Inside the forearm a long shaft drives the wrist's bend axis, and a 20 mm rod turns within it at another speed. Design the outer shaft. Distances run from its wrist end.

A mitre gear with a 35 mm bore sits at 0 to 23 mm. Ball bearings for 35 mm lie at 23 to 37, 50 to 64 and 1,045 to 1,059 mm, and 35 mm oil seals beside them. A spur wheel's hub covers 1,170 to 1,193 mm, where the shaft may end. Both gears have 6 mm keys, 20 mm long.

The rod needs a bush, 20 by 24 by 20 mm, near each end. At the wheel's end a seal, 20 by 26 by 4 mm, parts two oil baths. Peak torque is 29 N m, top speed 2,200 rpm. 300 a year.

Bearings, seals and gears all want 35 mm, so I saw the shaft from ground, hardened hollow stock, 35 by 23 mm and 1,193 mm long. Its surface then needs no turning. The bore clears the rod by 1.5 mm all round.

Speed is the question, since 29 N m twists it with only 4 MPa in the plain section. Over 995 mm between bearings the bare tube whirls at about 5,100 rpm, and at about 4,000 with the rod's mass on it. Both are well above 2,200.

The ends are opened to 24 mm for the bushes. At the wheel's end the first 4 mm are opened to 26 mm for the seal, and the bush lies 2 mm behind it. Both keyseats are 3.5 mm deep and lie over the bushes. That leaves 2 mm of wall under them, and 1 mm where the seal's seat overlaps: thin, but the gears' hubs surround it there.

The model, in FreeCAD:

```python
"""Bend shaft. z is 0 at the elbow: the wrist end lies at z = -1199 and the wheel's end at -6, so a distance from the wrist end is z + 1199."""

import math
import FreeCAD as App
import Part
from FreeCAD import Vector

FOREARM_LENGTH = 1490
LEAD_IN = 0.5
KEY = 6
KEY_LENGTH = 20
KEY_SUNK = 3.5
GEAR_FACE = -20
MOTOR_PLATE_T = 20
MODULE = 2
GEAR_WIDTH = 12
GEAR_HUB = 23
WRIST_PINION_START = -58
CROSS_PINION, MIDDLE_WHEEL, WRIST_WHEEL = 40, 64, 96  # teeth
MITRE_NOSE = 27
MITRE_BACK = 50
HOLLOW_D, HOLLOW_WALL, BUSH_D, BUSH_LENGTH = 35, 6, 24, 20
ROD_SEAL_D, ROD_SEAL_WIDTH = 26, 4


def tan(angle):
    return math.tan(math.radians(angle))


def centres(a, b):
    return MODULE * (a + b) / 2


def keyseat(z, length=KEY_LENGTH, width=KEY):
    """The cutter for a round-ended keyseat toward +x."""
    x, r = HOLLOW_D / 2 - KEY_SUNK, width / 2
    low, high = z - (length - width) / 2, z + (length - width) / 2
    edges = [
        Part.LineSegment(Vector(x, r, low), Vector(x, r, high)).toShape(),
        Part.Arc(Vector(x, r, high), Vector(x, 0, high + r), Vector(x, -r, high)).toShape(),
        Part.LineSegment(Vector(x, -r, high), Vector(x, -r, low)).toShape(),
        Part.Arc(Vector(x, -r, low), Vector(x, 0, low - r), Vector(x, r, low)).toShape(),
    ]
    return Part.Face(Part.Wire(edges)).extrude(Vector(KEY, 0, 0))


SPIN_CROSS_Y = -centres(WRIST_WHEEL, MIDDLE_WHEEL)
BEND_CROSS_Y = SPIN_CROSS_Y - centres(MIDDLE_WHEEL, CROSS_PINION)
BEND_APEX = -FOREARM_LENGTH - BEND_CROSS_Y
WHEEL_Z = MOTOR_PLATE_T - GEAR_FACE + WRIST_PINION_START
MITRE_KEY = (MITRE_NOSE + MITRE_BACK) / 2
BEND_SHAFT_KEYS = (BEND_APEX + MITRE_KEY, WHEEL_Z + GEAR_WIDTH - GEAR_HUB / 2)

start = BEND_APEX + MITRE_NOSE
end = WHEEL_Z + GEAR_WIDTH
outside = HOLLOW_D / 2
bore = outside - HOLLOW_WALL
seal = ROD_SEAL_D / 2  # its seal parts the elbow's oil from the wrist's
bush = BUSH_D / 2
drill = bush - 0.03  # the bush seats are drilled 2 deeper, then reamed
wrist_seat = start + BUSH_LENGTH
elbow_seat = end - BUSH_LENGTH - ROD_SEAL_WIDTH - 2
drill_tip = (drill - bore) * tan(31)

section = [
    (outside - LEAD_IN, start),
    (outside, start + LEAD_IN),
    (outside, end - LEAD_IN),
    (outside - LEAD_IN, end),
    (seal, end),
    (seal, end - ROD_SEAL_WIDTH),
    (bush, end - ROD_SEAL_WIDTH - (seal - bush) * tan(31)),
    (bush, elbow_seat),
    (drill, elbow_seat),
    (drill, elbow_seat - 2),
    (bore, elbow_seat - 2 - drill_tip),
    (bore, wrist_seat + 2 + drill_tip),
    (drill, wrist_seat + 2),
    (drill, wrist_seat),
    (bush, wrist_seat),
    (bush, start),
]
profile = Part.makePolygon([Vector(r, 0, z) for r, z in section + section[:1]])
shaft = Part.Face(profile).revolve(Vector(0, 0, 0), Vector(0, 0, 1), 360)

result = shaft.cut([keyseat(z) for z in BEND_SHAFT_KEYS])
Part.show(result)
```
